We need the large gear that turns the drive wheel of an underwater robot. It runs loose on a fixed stainless axle, 11.85 mm in diameter, with only pool water to lubricate it. Distances are along the axle from the gear's inner end.
- It meshes with a steel pinion: module 2, 20 degrees, 18 teeth, from 0 to 12 mm, 63 mm from the axle. A hood leaves a radius of 49.5 mm, and 23.5 mm where its roof surrounds the hub, from 13.4 to 14.9 mm.
- The wheel seats at 46.5 mm. Its 18 mm bore is free for a further 9.5 mm.
- Three M4 x 30 screws come through the wheel's 18 mm web and a 0.8 mm washer, on a 16 mm radius. Between them, three 6 x 24 pins stand 11.5 mm into the wheel.
- A moving 10 mm rod crosses at 21 mm, its centre 29.1 mm above the axle's.
- Torque: 4 N m, 8 at peak.
- 300 a year.

A centre distance of 63 mm at module 2 means 63 teeth in all, so this gear has 45, with a tip diameter of 94 mm inside the hood.

Acetal runs on wet stainless without grease and hobs cleanly. At peak the teeth carry 8 / 0.045 = 178 N. Over a 12 mm face with a form factor of 0.4 that is 18.5 MPa.

Gear, hub and spigot are one turned piece, so the bore is also the wheel's inner bearing and the spigot centres the wheel. The hub is 44 mm across: it holds the screws and pins, and still clears the hood's roof by 1.5 mm and passes 2.1 mm under the rod. A 2 mm fillet joins it to the teeth.

The pins sit tight in 5.9 mm holes, 12.5 deep, and take the torque at 167 N each. The screws only hold wheel and gear together, in threads 14 mm deep.

The part in build123d (millimetres):

```python
"""Wheel gear."""

import math
from functools import cache
from build123d import *

PITCH = {3: 0.5, 4: 0.7, 5: 0.8, 6: 1, 8: 1.25, 10: 1.5, 12: 1.5, 16: 1.5, 25: 1.5}
EDGE = 0.5  # lead-in chamfer
DOWN = (Align.CENTER, Align.CENTER, Align.MAX)
WHEEL_X = 149.5
WHEEL_DISH = 7
WHEEL_BORE = 18
AXLE_D = 12
BUSH_L = 8.5
MODULE = 2
GEAR_TEETH = 45
GEAR_W = 12
BACKLASH = 0.2
GEAR_X = 110
GEAR_HUB_D = 44
GEAR_SCREW_R = 16
GEAR_THREAD = 14
DRIVE_PIN_D = 6
DRIVE_PIN_HOLE = 12.5
DRIVE_PIN_FIT = 0.1


def polar(r, angle, centre=(0, 0)):
    return (centre[0] + r * math.cos(math.radians(angle)), centre[1] + r * math.sin(math.radians(angle)))


def ring(r, count, start=0, centre=(0, 0)):
    return [polar(r, start + 360 * k / count, centre) for k in range(count)]


def tan(angle):
    return math.tan(math.radians(angle))


def outline(points):
    """A polygon from (u, v) or (u, v, radius) corners."""
    face = Face(Wire.make_polygon([(p[0], p[1], 0) for p in points]))
    for u, v, radius in (p for p in points if len(p) == 3):
        face = face.fillet_2d(radius, [min(face.vertices(), key=lambda c: math.hypot(c.X - u, c.Y - v))])
    return face if face.normal_at().Z > 0 else -face


def half_section(points):
    """The half section of a round piece from (r, z) corners; a third figure is a radius, or a chamfer if it is negative."""
    corners = []
    for before, p, after in zip(points[-1:] + points[:-1], points, points[1:] + points[:1]):
        if len(p) == 3 and p[2] < 0:
            corners += [tuple(a - p[2] * (b - a) / math.dist(p[:2], q[:2]) for a, b in zip(p[:2], q[:2])) for q in (before, after)]
        else:
            corners.append(p)
    return Plane.XZ * outline(corners)


def tapped(d, depth):
    """The (r, z) corners of a blind tapped hole that goes down from z = 0, from its point to its mouth."""
    core, drilled = (d - PITCH[d]) / 2, depth + 2 * PITCH[d]
    return [(0, -drilled - core / tan(70)), (core, -drilled), (core, -depth), (d / 2, -depth), (d / 2, 0)]


@cache
def tapped_hole(d, depth):
    return Solid.revolve(half_section(tapped(d, depth) + [(0, 0)]), 360, Axis.Z)


def tooth_outline(teeth):
    """Involute teeth of 20 degrees, the first one on +x."""
    pitch = MODULE * teeth / 2
    base, tip, root = pitch * math.cos(math.radians(20)), pitch + MODULE, pitch - 1.25 * MODULE
    involute = lambda r: math.degrees(math.tan(a := math.acos(min(base / r, 1))) - a)
    half = lambda r: math.degrees((math.pi * MODULE / 2 - BACKLASH) / 2 / pitch) + involute(pitch) - involute(r)
    low = max(base, root + 0.35 * MODULE)
    foot = half(low) + math.degrees(0.2 * MODULE / root)
    flank = [(root, foot), (root + 0.3 * (low - root), half(low) + math.degrees(0.085 * MODULE / root)), (low, half(low)), (pitch, half(pitch)), (tip, half(tip))]
    edges = []
    for k in range(teeth):
        row = [(r, -a) for r, a in flank] + [(tip, 0)] + flank[::-1] + [(root, 180 / teeth), (root, 360 / teeth - foot)]
        points = [polar(r, a + 360 * k / teeth) for r, a in row]
        edges += [Edge.make_three_point_arc(*points[i:i + 3]) for i in range(0, 12, 2)]
    return Face(Wire(edges))


GEAR_SCREWS, DRIVE_PINS = ring(GEAR_SCREW_R, 3), ring(GEAR_SCREW_R, 3, 60)
GEAR_L = WHEEL_X + WHEEL_DISH - GEAR_X


def wheel_gear_section():
    tip, spigot = MODULE * (GEAR_TEETH / 2 + 1), WHEEL_BORE / 2 - 0.03
    return half_section([(AXLE_D / 2, 0, -EDGE), (tip, 0), (tip, GEAR_W), (GEAR_HUB_D / 2, GEAR_W, 2), (GEAR_HUB_D / 2, GEAR_L, -EDGE), (spigot, GEAR_L),
                         (spigot, GEAR_L + BUSH_L, -EDGE), (AXLE_D / 2, GEAR_L + BUSH_L, -0.3)])


with BuildPart() as gear:
    revolve(wheel_gear_section(), Axis.Z)
    extrude(tooth_outline(GEAR_TEETH), amount=GEAR_L + BUSH_L, dir=(0, 0, 1), mode=Mode.INTERSECT)
    with Locations(*[(*p, GEAR_L) for p in GEAR_SCREWS]):
        add(tapped_hole(4, GEAR_THREAD), mode=Mode.SUBTRACT)
    with Locations(*[(*p, GEAR_L) for p in DRIVE_PINS]):
        Cylinder((DRIVE_PIN_D - DRIVE_PIN_FIT) / 2, DRIVE_PIN_HOLE, align=DOWN, mode=Mode.SUBTRACT)

result = gear.part
```
